One end of a turnbuckle: a screw with an eye that a chain link pulls on. The link keeps it from turning while the nut turns on it.

Measure inwards from the seat in the nut where the screw stops when fully in. The nut's thread is Tr22x5, left-hand, and runs from 0 to 29 mm, with a mouth of 22.6 mm. Outside the seat is a counterbore 26 mm across and 7 mm deep. Behind the thread the bore is 26 mm, and a fixed pin crosses it with its surface at 125.5 mm. A 6 × 24 mm pin, driven across the screw once the nut is on, must stop it coming out.

The link is 13 mm bar, 18 mm wide inside, with a weld ridge 14.5 mm across, and must swing freely.

Needed: 75 mm of travel and 20 mm of engaged thread. Pull is 24 kN, proof 48 kN, and no break below 72 kN. The thread's torque is 56 N·m. 50,000 a year, used in salt and rain.

The eye is the hard-worked place. It is 16 mm bar, to pass inside the 18 mm link, round a 26 mm hole. As a plain ring it sees 24,000 × 21 / π = 160 N·m, or 400 MPa. So the screw is drop forged in 42CrMo4, and quenched and tempered to 38 HRC after the thread is cut. Its round sections draw easily from the dies.

A 25 mm collar stops the screw on solid metal outside the nut's 22.6 mm mouth, so the thread never jams. Behind it, an 8 mm relief of 16.3 mm diameter, with 1.5 mm radii, lets the thread run out. This is the thinnest loaded section: 24,000 / 209 = 115 MPa. With the collar seated, 21 mm of thread is engaged.

The tip is plain, 16 mm across, and ends at 124 mm, 1.5 mm short of the fixed pin. Its cross hole at 117 mm puts the stop pin's face at 114 mm, for 85 mm of travel.

The model, in FreeCAD:

```python
"""Left eye screw. Origin in the middle of the eye, the screw along -Z; the seat in the nut is at Z = -47, and inwards is -Z."""

import FreeCAD as App
import Part
from FreeCAD import Vector
from math import radians, tan

THREAD_D, LEAD, THREAD_ANGLE = 22, 5, 30
SCREW_ROOT_D = 16.5
ROOT_W = 1.75  # width of the groove at its root, for pitch diameters of 19.3 on the screw and 19.7 in the nut
EYE_R, EYE_BAR = 21, 16
NECK_D, NECK_FROM, NECK_TO, NECK_STEP = 24, 32, 34, 3
NECK_ROOT_D, NECK_ROOT, NECK_BLEND = 11, 19, 6  # the neck's end inside the ring
COLLAR_D, COLLAR_FROM, COLLAR_RISE, SHOULDER = 25, 44, 4, 47  # the collar seats in the nut outside the thread
RELIEF_W, RELIEF_D, RELIEF_R, SCREW_L = 8, 16.3, 1.5, 171
DOG_D, DOG_L, CENTRE_D, CENTRE_DEPTH = 16, 11, 3.5, 3  # the plain tip and its centre hole
STOP_PIN_D = 6
STOP_PIN_AT = 164
SCREW_START = LEAD - SCREW_L


def tangent_arc(start, tangent, end):
    """An arc from start to end that leaves start along the unit vector tangent."""
    length = (end - start).Length
    chord = (end - start) * (1 / length)
    middle = start + (tangent + chord) * (length / (2 * (1 + tangent.dot(chord))))
    return Part.Arc(start, middle, end).toShape()


def revolve_profile(edges):
    """The solid of a closed profile on XZ, turned about Z."""
    return Part.Face(Part.Wire(edges)).revolve(Vector(0, 0, 0), Vector(0, 0, 1), 360)


def thread_grooves(root_d, open_d, start, turns, left):
    """The thread's groove about Z, turn by turn, rising from the height start on +X."""
    mouth = ROOT_W + abs(open_d - root_d) * tan(radians(THREAD_ANGLE / 2))
    corners = [(root_d / 2, -ROOT_W / 2), (open_d / 2, -mouth / 2), (open_d / 2, mouth / 2), (root_d / 2, ROOT_W / 2)]
    profile = Part.makePolygon([Vector(x, 0, z) for x, z in corners + corners[:1]])
    helix = Part.Wire(Part.makeLongHelix(LEAD, turns * LEAD, root_d / 2, 0, left).Edges)
    return helix.makePipeShell([profile], True, True).translated(Vector(0, 0, start))


def eye_forging(length):
    """An eye on a plain shank, parted on XZ."""
    neck_root = Vector(NECK_ROOT_D / 2, 0, -NECK_ROOT)
    neck_start = Vector(NECK_D / 2, 0, -NECK_FROM)
    outline = Part.makePolygon([
        neck_root,
        Vector(0, 0, -NECK_ROOT),
        Vector(0, 0, -length),
        Vector(NECK_D / 2, 0, -length),
        neck_start,
    ])
    neck = revolve_profile(outline.Edges + [tangent_arc(neck_start, Vector(0, 0, 1), neck_root)])
    ring = Part.makeTorus(EYE_R, EYE_BAR / 2, Vector(0, 0, 0), Vector(0, 1, 0))
    forging = neck.fuse(ring)
    seam = [edge for edge in forging.Edges if isinstance(edge.Curve, Part.BSplineCurve)]
    return forging.makeFillet(NECK_BLEND, seam)


left = True

r, relief_end = THREAD_D / 2, SHOULDER + RELIEF_W
relief = [
    Vector(RELIEF_D / 2 + RELIEF_R, 0, -relief_end),
    Vector(RELIEF_D / 2, 0, RELIEF_R - relief_end),
    Vector(RELIEF_D / 2, 0, -SHOULDER - RELIEF_R),
    Vector(RELIEF_D / 2 + RELIEF_R, 0, -SHOULDER),
]
below_relief = Part.makePolygon([
    Vector(0, 0, -NECK_TO),
    Vector(0, 0, CENTRE_DEPTH - SCREW_L),
    Vector(CENTRE_D / 2, 0, -SCREW_L),
    Vector(DOG_D / 2, 0, -SCREW_L),
    Vector(DOG_D / 2, 0, DOG_L - SCREW_L),
    Vector(r, 0, DOG_L + r - DOG_D / 2 - SCREW_L),
    Vector(r, 0, -relief_end),
    relief[0],
])
above_relief = Part.makePolygon([
    relief[3],
    Vector(COLLAR_D / 2, 0, -SHOULDER),
    Vector(COLLAR_D / 2, 0, -COLLAR_FROM),
    Vector(r, 0, COLLAR_RISE - COLLAR_FROM),
    Vector(r, 0, -NECK_TO - NECK_STEP),
    Vector(NECK_D / 2, 0, -NECK_TO),
    Vector(0, 0, -NECK_TO),
])
shank = revolve_profile(
    below_relief.Edges
    + [
        tangent_arc(relief[0], Vector(-1, 0, 0), relief[1]),
        Part.LineSegment(relief[1], relief[2]).toShape(),
        tangent_arc(relief[2], Vector(0, 0, 1), relief[3]),
    ]
    + above_relief.Edges
)
shank = shank.rotated(Vector(0, 0, 0), Vector(0, 0, 1), 90)  # keeps its seam clear of the joints between turns

screw = eye_forging(NECK_TO).fuse(shank)
screw = screw.cut(
    thread_grooves(SCREW_ROOT_D, THREAD_D + 1, SCREW_START, (-SCREW_START - relief_end) // LEAD + 1, left)
)

stop_pin = Part.makeCylinder(STOP_PIN_D / 2, THREAD_D, Vector(-THREAD_D / 2, 0, -STOP_PIN_AT), Vector(1, 0, 0))
result = screw.cut(stop_pin)
Part.show(result)
```
